This is the bottom of a vacuum lifter's chassis tub, 60 a year; dimensions run from the middle of its rear edge. The tub's side walls stand 318 mm apart inside, two lengthwise frame plates fill 50 to 60 mm either side of centre, and a cross wall stands 675 to 681 mm ahead. With those plates and a cover 170 mm above, the floor forms a box that takes 3.2 kN m of twist. On each side, M6 screws hold a pump (20 and 150 ahead, 110 off centre), a valve unit (193 and 277 ahead, 110 off centre) and a tank (left: 302 ahead and 90 off centre, 548 and 130; right: 302 and 130, 548 and 90). Pump and valve feet leave 158 to 185 ahead free. A 12 mm rib, welded to the floor, crosses each outer bay 567 to 579 ahead; only a 10 mm corner cut beside the frame plate lets water past it. Rain gets in and must drain from all three bays, and from the two outer ones also when the machine leans sideways.

The twist sets little thickness. Around a box of 110 × 170 mm, 3.2 kN m gives a shear flow of 86 N/mm, or 14 MPa in 6 mm plate. The screws decide: 6 mm gives M6 six turns of thread, so no nuts are needed under the machine.

The plate is S355, laser-cut to 681 × 318 mm, so it fits between the side walls and runs under the cross wall for welding. The twelve screw holes are drilled in a jig.

Nine 16 mm drains serve the bays. Each outer bay has two pairs, one 171 mm from the rear edge in the gap between pump and valve feet, the other at 630 mm, ahead of the rib. The drains of a pair lie 8 mm from the frame plate and 8 mm from the side wall, so one of them is on the low side whichever way the machine leans. The middle bay has one, at 255 mm. The pocket ahead of each rib, 96 mm long, needs its own pair: without it, when the machine leans to that side by 3 degrees, water stands 5 mm deep against the side wall. Edges are broken and the plate is powder-coated black with the welded frame.

CAD program (build123d, mm):

```python
"""Floor."""

import math
from build123d import *

PLATE_T = 6
TUB_Y = 165
TUB_REAR = 445
TUB_MID = 1120
TUB_IN = TUB_Y - PLATE_T
DRAIN_D, DRAINS = 16, [(700, 0), *[(x, s * y) for x in (616, 1075) for y in (76, 143) for s in (1, -1)]]  # in all three bays; the outer ones behind and ahead of their ribs
ON_FLOOR = {"Vacuum pump": ((530, 110), (130, 0)), "Vacuum valve": ((680, 110), (84, 0)), "Tank foot": ((870, 110), (246, 40))}


def screw_pair(place):
    """The two screws of a unit, from its middle."""
    return [(s * place[1][0] / 2, s * place[1][1] / 2) for s in (-1, 1)]


def moved(spots, by):
    return [(u + by[0], v + by[1]) for u, v in spots]


ARC = "arc"


def face(*corners):
    """A flat face through corners (u, v), rounded corners (u, v, radius) and arcs (u, v, ARC) from one neighbour to the other."""
    spots, ends, edges = [Vector(*c[:2]) for c in corners], [], []
    for k, c in enumerate(corners):
        before, here, after = spots[k - 1], spots[k], spots[(k + 1) % len(spots)]
        r = c[2] if len(c) > 2 else 0
        if r is ARC:
            ends.append((before, here, after))
        elif r:
            back, on = (before - here).normalized(), (after - here).normalized()
            half = math.radians(back.get_angle(on)) / 2
            ends.append((here + back * (r / math.tan(half)), here + (back + on).normalized() * (r / math.sin(half) - r), here + on * (r / math.tan(half))))
        else:
            ends.append((here, None, here))
    for (a, middle, b), following in zip(ends, ends[1:] + ends[:1]):
        if middle is not None:
            edges.append(Edge.make_three_point_arc(a, middle, b))
        if (following[0] - b).length > 1e-6:
            edges.append(Edge.make_line(b, following[0]))
    flat = Face(Wire(edges))
    return flat if flat.normal_at().Z > 0 else -flat


def outline(*corners, mode=Mode.ADD):
    add(face(*corners), mode=mode)


def rectangle(u0, u1, v0, v1, r=0, mode=Mode.ADD):
    outline((u0, v0, r), (u1, v0, r), (u1, v1, r), (u0, v1, r), mode=mode)


def holes(d, *spots):
    with Locations(*spots):
        Circle(d / 2, mode=Mode.SUBTRACT)


def about(datum):
    """The sketch plane of a plate whose own origin is that point of the machine's plan view."""
    return Plane(origin=(-datum[0], -datum[1], 0), x_dir=(1, 0, 0), z_dir=(0, 0, 1))


with BuildPart() as p:
    with BuildSketch(about((TUB_REAR, 0))):
        rectangle(TUB_REAR, TUB_MID + PLATE_T, -TUB_IN, TUB_IN)
        holes(6, *[spot for place in ON_FLOOR.values() for s in (1, -1) for spot in moved(screw_pair(place), (place[0][0], s * place[0][1]))])
        holes(DRAIN_D, *DRAINS)
    extrude(amount=PLATE_T)

result = p.part
```
